This is the base plate of a small indoor robot's see-through equipment box. One is needed. The datum is the middle of its top face, with y forward.

- Four walls of 5 mm clear acrylic stand on it. Their outer faces are at x ±152.5 and y ±94.
- It carries about 0.5 kg of battery and electronics.
- The box's lid turns on a pin at y 95.75, 49.25 above the datum. The lid's underside lies 1.75 above the pin when shut, and the lid runs 56 beyond the pin.
- The open lid must come to rest against this plate at 80 degrees, pressing with about 5 N.
- The underside may lie no more than 12 below the datum.

The walls are acrylic, so the floor is too: the joint can then be solvent-cemented and stays clear. I mill it from 5 mm sheet, because solvent can craze a laser-cut edge and the walls stand along the very edge of this plate. The outline is 305 x 188, flush with the walls.

The lid's stop is part of the same cut. A tongue 76 wide runs out to y 106.2, about 12 ahead of the front wall. At 80 degrees the lid's underside meets its top edge: 49.25/tan 80° + 1.75/sin 80° = 10.5 ahead of the pin. The lid pushes mostly along the tongue; even with all 5 N across its tip, the stress would be 5 x 12.2 / 317 = 0.2 MPa. Its corners, inside and out, have a 5 mm radius, so no sharp notch is left in a brittle sheet.

CAD program (FreeCAD, mm):

```python
"""Floor. The solid's underside is at z = 0, so the brief's datum, the middle of the top face, is at z = 5. FLOOR_TOP, BOX_TOP and HINGE_Z are heights above the ground."""

import math
import FreeCAD as App
import Part
from FreeCAD import Vector

SHEET = 5
BOX_W, BOX_L, BOX_H = 305, 188, 56
CLEARANCE = 37
FLOOR_TOP = CLEARANCE + SHEET
BOX_TOP = CLEARANCE + BOX_H
KNUCKLE = 3.5
HINGE_Y, HINGE_Z = BOX_L / 2 + KNUCKLE / 2, BOX_TOP - KNUCKLE / 2
LID_OPEN = 80  # just past the lid's balance, so that it stays up and the robot stays on its wheels
STOP_W, STOP_R = 76, 5  # the floor's tongue, which the lid's front overhang meets when it is open
STOP_Y = HINGE_Y + (HINGE_Z - FLOOR_TOP) / math.tan(math.radians(LID_OPEN)) + KNUCKLE / 2 / math.sin(math.radians(LID_OPEN))

floor = Part.makeBox(BOX_W, BOX_L, SHEET, Vector(-BOX_W / 2, -BOX_L / 2, 0))
tongue = Part.makeBox(STOP_W, STOP_Y, SHEET, Vector(-STOP_W / 2, 0, 0))
floor = floor.fuse(tongue).removeSplitter()
corners = [e for e in floor.Edges
           if abs(e.CenterOfMass.z - SHEET / 2) < 0.01 and abs(e.CenterOfMass.x) < STOP_W]
floor = floor.makeFillet(STOP_R, corners)

result = floor
Part.show(result)
```
